- What it does: the hand squeezes this lever toward a wrench's tail, and it drives the sliding jaw.
- Datum: pivot axis. "Up" is toward the lever's back, "rear" toward the hand.
- Pivot pin: 5.85 mm stem, 4.5 mm tail for spinning flush, through a jaw boss 13.1 mm wide.
- Pawl rivet, the fulcrum: 1.8 mm rear, 13 mm up; 6.85 mm stem, 5 mm tail.
- Both pins enter from the far side and are made fast on the near side.
- It must straddle the jaw's rear guide loop, 12 mm thick. That loop, 28 to 43 mm rear and 45.1 mm up, stops the squeeze.
- The tail it closes over is 7 mm thick, its lower edge 23.1 mm up.
- Swing: about 23°.
- Load: 300 N usual, 500 N worst, 130 mm rear of the pivot.
- Wet, bare hands; damp storage.
- 10,000 pieces a year.

A channel suits this job: its two cheeks straddle the rear loop and hold both pins, and its round back sits in the palm. It is blanked from 2 mm C45 strip, pressed into a U, hardened and tempered, then powder coated against damp.

At 17.5 mm wide outside, it leaves 13.5 mm inside, 0.2 mm a side over the boss. It is 196.5 mm long from the pivot, so a hand centred at 130 mm rests fully on it.

The channel bends hardest just behind the cheeks. It sees 500 × 104 = 52 N m on about 220 mm³, or 240 MPa.

Both cheeks are drilled in line after bending. The far holes are then opened to 6 and 7 mm for the stems. The near ones stay at 4.5 and 5 mm, so each pin's shoulder can seat against the cheek. The 4.5 mm hole is countersunk to 6.5 mm for the flush end. The cheeks end in a 12.9 mm radius, with 3.7 mm of metal below the larger pivot hole.

The part in OpenSCAD (millimetres):

```openscad
// Lever.

$fn = 96;

SHEET = 2;
LEVER_W = 17.5;
LEVER_FRONT = 8;
LEVER_TIP = 196.5;
CREST = 49;
CHEEK_END = -6.7;
CHEEK_R = 12.9;
// x, y, corner radius
LEVER_EDGE = [
    [-4, 32, 70],
    [-18.9, CHEEK_END, CHEEK_R],
    [8.7, CHEEK_END, CHEEK_R],
    [25.5, 32, 9],
    [176, 25.5, 60],
    [LEVER_TIP, 38.5, 5]
];
RIVET_AT = [1.8, 13];
RIVET_HOLE = 7;
RIVET_TAIL = 5;
PIN_HOLE = 6;
PIN_TAIL = 4.5;
SINK_D = 6.5;  // the pivot pin's flush end

ARC_STEPS = 24;
eps = 0.01;

function xy(corner) = [corner[0], corner[1]];
function unit(v) = v / norm(v);

// the arc that rounds corner p between its neighbours a and b
function fillet_arc(a, p, b, r) =
    let (
        u = unit(a - p),
        v = unit(b - p),
        half = acos(u * v) / 2,
        centre = p + unit(u + v) * r / sin(half),
        from = p + u * r / tan(half) - centre,
        start = atan2(from[1], from[0]),
        turn = sign(cross(p - a, b - p)) * (180 - 2 * half)
    )
    [for (i = [0 : ARC_STEPS])
        let (t = start + turn * i / ARC_STEPS)
        centre + r * [cos(t), sin(t)]];

// The block inside an outline.
module profile(corners) {
    n = len(corners);
    linear_extrude(2 * LEVER_W, center = true)
        polygon([
            for (i = [0 : n - 1])
                let (c = corners[i])
                each len(c) > 2
                    ? fillet_arc(xy(corners[(i + n - 1) % n]), xy(c), xy(corners[(i + 1) % n]), c[2])
                    : [c]
        ]);
}

module slot(length, width) {
    hull()
        for (side = [-1, 1])
            translate([side * (length - width) / 2, 0])
                circle(d = width);
}

// the lever's round-backed section
module channel() {
    rotate([90, 0, 90])
        linear_extrude(2 * (LEVER_TIP + 1), center = true)
            difference() {
                slot(2 * CREST, LEVER_W);
                slot(2 * (CREST - SHEET), LEVER_W - 2 * SHEET);
            }
}

module lever() {
    difference() {
        intersection() {
            channel();
            profile([[LEVER_FRONT + 0.5, CREST + 1], each LEVER_EDGE, [LEVER_TIP, CREST + 1]]);
        }
        translate([RIVET_AT[0], RIVET_AT[1], -LEVER_W])
            cylinder(h = 2 * LEVER_W, d = RIVET_TAIL);
        translate([0, 0, -LEVER_W])
            cylinder(h = 2 * LEVER_W, d = PIN_TAIL);
        translate([0, 0, LEVER_W / 2 - SINK_D / 2])
            cylinder(h = SINK_D / 2 + eps, r1 = 0, r2 = SINK_D / 2 + eps);
    }
}

// the far cheek takes the stems
module stems() {
    translate([0, 0, -LEVER_W]) {
        cylinder(h = LEVER_W, d = PIN_HOLE);
        translate(RIVET_AT)
            cylinder(h = LEVER_W, d = RIVET_HOLE);
    }
}

difference() {
    lever();
    stems();
}
```
